- Carries the safety brake at the lower end of a robot's lifting screw.
- Datum: the screw's axis, on the underside of the robot's floor. The floor has an opening 116 mm wide and 150 long there, and M5 threads at (±68, ±22).
- Brake: 71 mm across, 16 mm high, 0.4 kg. It goes up into the opening and has three M4 threads on a 32 mm radius, at 90, 210 and 330 degrees. Its rotor is keyed to the screw.
- The screw's true position may differ from the threads by half a millimetre, and the brake must not be forced off centre.
- It holds 3.2 N m.
- Only 10 mm lie between the floor and the lower edge of the robot's skirt.
- To change the drive belt, brake and plate must come off from below.
- 100 a year.

The plate bridges the opening from below, 156 mm long and 64 wide, so four screws release it together with the brake. With brake and belt both off, nothing holds the screw and a raised lift runs down, so it must be lowered onto its buffers before these screws are undone. If the belt has parted, the motor can't lower it: a hoist must then take the torso's weight before the brake is opened, and let it down. The load is slight: 3.2 N m at 71 mm is 45 N, shared by four screws. I cut it from 4.76 mm mild steel by laser and zinc it. With the screw heads it takes up 7.5 of the 10 mm.

Centring matters more than strength. The M5 screws pass through 6.6 mm holes, so the plate can shift 0.8 mm any way. The fitter lets the brake find its place on the screw and only then tightens.

One of the brake's bolts falls exactly on the plate's long edge. A 30 mm wide ear carries the metal 9 mm past it, which is lighter than widening the whole plate. The small holes are drilled in a jig.

The model, in OpenSCAD:

```openscad
// Brake plate. Comes off downward with the brake, which frees the belt; it is tightened once the brake has found its centre.
// The screw's axis is x = y = 0; z = 0 is the plate's underside, and its top, at z = 4.76, lies against the floor's underside.

$fn = 96;
eps = 0.01;

clearance_m4 = 4.5;
clearance_m6 = 6.6;

brake_bolt_r = 32;
brake_bolts_at = [90, 210, 330];
brake_plate = [156, 64, 4.76];
brake_plate_screws = [for (x = [-68, 68], y = [-22, 22]) [x, y]];

function polar(r, angles) = [for (a = angles) [r * cos(a), r * sin(a)]];

module centred(wide, high, r, at = [0, 0]) {
    translate(at)
        offset(r = r)
            square([wide - 2 * r, high - 2 * r], center = true);
}

module holes(points, d, start, end) {
    for (p = points)
        translate([p[0], p[1], start - eps])
            cylinder(d = d, h = end - start + 2 * eps);
}

difference() {
    linear_extrude(height = brake_plate[2])
        union() {
            centred(brake_plate[0], brake_plate[1], 8);
            centred(30, 30, 8, [0, 26]);
        }
    holes(brake_plate_screws, clearance_m6, 0, brake_plate[2]);
    holes(polar(brake_bolt_r, brake_bolts_at), clearance_m4, 0, brake_plate[2]);
}
```
